What joins a sampler's cantilevered arm to the carriage below must pass an 11 mm slot whose lips and brushes lie between 4 and 13 mm above the carriage's top. Heights are from that top and widths from the post's middle: the carriage has a groove 16.1 wide and 1 deep, with M4 screws 14 to each side; the arm's bar, 20 wide, lies at 62 with four M3 screws, 6 to each side and 4 before and behind the middle; and a 35 mm motor (M3 on 26, pilot 22, 6 mm screw shaft) sits behind at 46.5. In front go an M3 sensor screw 15 left at 49.5 and an M3 stop stud 8 right at 46.5, the arm's shell, at least 51.3 wide inside, is screwed to the left side at 34 with two M3 screws, 4 before and behind the middle, and 100 N may press on the arm 230 mm in front; 300 a year.

The slot decides the weakest section. The post is 16 mm thick, but from 3 to 16 mm up I mill it to a waist of 8 mm, which leaves 1.5 mm to each lip. At 40 mm wide the waist carries 100 N x 230 mm = 23 N m at 23,000 / 420 = 55 MPa, so aluminium 6061-T6 will do, milled in one piece and anodised.

The foot keeps the full 16 mm, because that width in the groove holds the arm square. The M4 threads run up into the waist with 2 mm of metal on each side.

Above the slot the post widens to 51.2 mm. That brings the left side up to the shell, where two M3 threads hold it. Towards the top it narrows to 49 mm.

The bar lies in a pocket 20.1 mm wide and 5 mm deep, so it can't turn on its screws. The motor's pilot sits in a 22.05 mm seat, and an 8 mm hole lets the screw through.

The model, in CadQuery:

```python
"""Arm post.

z counts from the bench, and the carriage's top is at z = 157.
The post's middle is at x = 0, y = 55, and its front looks toward -y.
"""

import cadquery as cq

PITCH = {3: 0.5, 4: 0.7, 5: 0.8, 6: 1.0, 8: 1.25}
CLEAR = {3: 3.4, 4: 4.5, 5: 5.5}
LEAD_IN = 0.3
X_Z = 143
CARRIAGE_H = 28
CARRIAGE_TOP = X_Z + CARRIAGE_H / 2
NEMA14 = dict(side=35.2, length=34, pitch=26, shaft=3)  # a linear actuator: its shaft runs on as the lead screw, and its bearings take the thrust
PILOT_D = 22
PILOT_SEAT = PILOT_D + 0.05
SENSOR_HOLE = 6.5
PAN_SIDE_SCREWS = [(51, 191), (59, 191)]  # y and z, into the post's left side
Y_Z = 203.5
POST_Y, POST_HALF, NECK_HALF, POST_SHOULDER, POST_TOP, POST_GROOVE = (47, 63), 25.6, 20, 186, 224, 1
POST_HIP, POST_TOP_HALF, WAIST_T, WAIST_Z = 200, 24.5, 8, (160, 173)
POST_MID, POST_FOOT = sum(POST_Y) / 2, CARRIAGE_TOP - POST_GROOVE
POST_SCREW_X, POST_BORE = (-14, 14), 8
SPINE_HALF = 10
SPINE_Z = 219
SPINE_SCREWS = [(x, y) for x in (-6, 6) for y in (POST_MID - 4, POST_MID + 4)]
Y_FLAG_AT = (-8.5, 206.5)  # x and z of the home flag that meets the sensor in front of the post; the sensor's screw is SENSOR_HOLE to its left
Y_BUFFER_X = 8
Y_BUFFER_STUD = 6


def block(xs, ys, zs):
    return cq.Workplane("XY", origin=(min(xs), min(ys), min(zs))).box(
        abs(xs[1] - xs[0]), abs(ys[1] - ys[0]), abs(zs[1] - zs[0]), centered=False
    )


def tapped(body, face, points, d, depth):
    """Blind threads in a face, drilled three pitches deeper."""
    return (
        body.copyWorkplane(face)
        .pushPoints(points)
        .cboreHole(d - PITCH[d], d, depth, depth + 3 * PITCH[d])
    )


left = cq.Workplane("ZY", origin=(-POST_HALF, 0, 0))
front = cq.Workplane("XZ", origin=(0, POST_Y[0], 0))
spine_seat = cq.Workplane("XY", origin=(0, 0, SPINE_Z))
foot = cq.Workplane("YX", origin=(0, 0, POST_FOOT))

side = [
    (NECK_HALF, POST_FOOT),
    (NECK_HALF, POST_SHOULDER),
    (POST_HALF, POST_SHOULDER),
    (POST_HALF, POST_HIP),
    (POST_TOP_HALF, POST_TOP),
]
post = (
    cq.Workplane("XZ", origin=(0, POST_Y[1], 0))
    .polyline(side + [(-x, z) for x, z in side[::-1]])
    .close()
    .extrude(POST_Y[1] - POST_Y[0])
    .edges("|Y")
    .edges(
        cq.selectors.BoxSelector(
            (-NECK_HALF - 1, POST_Y[0], POST_SHOULDER - 1),
            (NECK_HALF + 1, POST_Y[1], POST_SHOULDER + 1),
        )
    )
    .fillet(4.5)
)

post = post.cut(block((-SPINE_HALF - 0.05, SPINE_HALF + 0.05), POST_Y, (SPINE_Z, POST_TOP)))
for face, k in zip(POST_Y, (-1, 1)):
    post = post.cut(block((-POST_HALF, POST_HALF), (face, POST_MID + k * WAIST_T / 2), WAIST_Z))

# NEMA 14 face
motor_face = cq.Workplane("ZX", origin=(0, POST_Y[1], Y_Z))
post = (
    post.copyWorkplane(motor_face)
    .cboreHole(POST_BORE, PILOT_SEAT, 2.5)
    .faces(">Y")
    .edges(cq.selectors.RadiusNthSelector(-1))
    .chamfer(LEAD_IN)
)
post = (
    post.copyWorkplane(motor_face)
    .rarray(NEMA14["pitch"], NEMA14["pitch"], 2, 2)
    .hole(CLEAR[3])
)

post = tapped(post, left, [(z, y) for y, z in PAN_SIDE_SCREWS], 3, 6)
post = tapped(post, front, [(Y_FLAG_AT[0] - SENSOR_HOLE, Y_FLAG_AT[1])], 3, 6)
post = tapped(post, front, [(Y_BUFFER_X, Y_Z)], 3, Y_BUFFER_STUD + 1)
post = tapped(post, spine_seat, SPINE_SCREWS, 3, 5)
post = tapped(post, foot, [(POST_MID, x) for x in POST_SCREW_X], 4, 9.5)

result = post
```
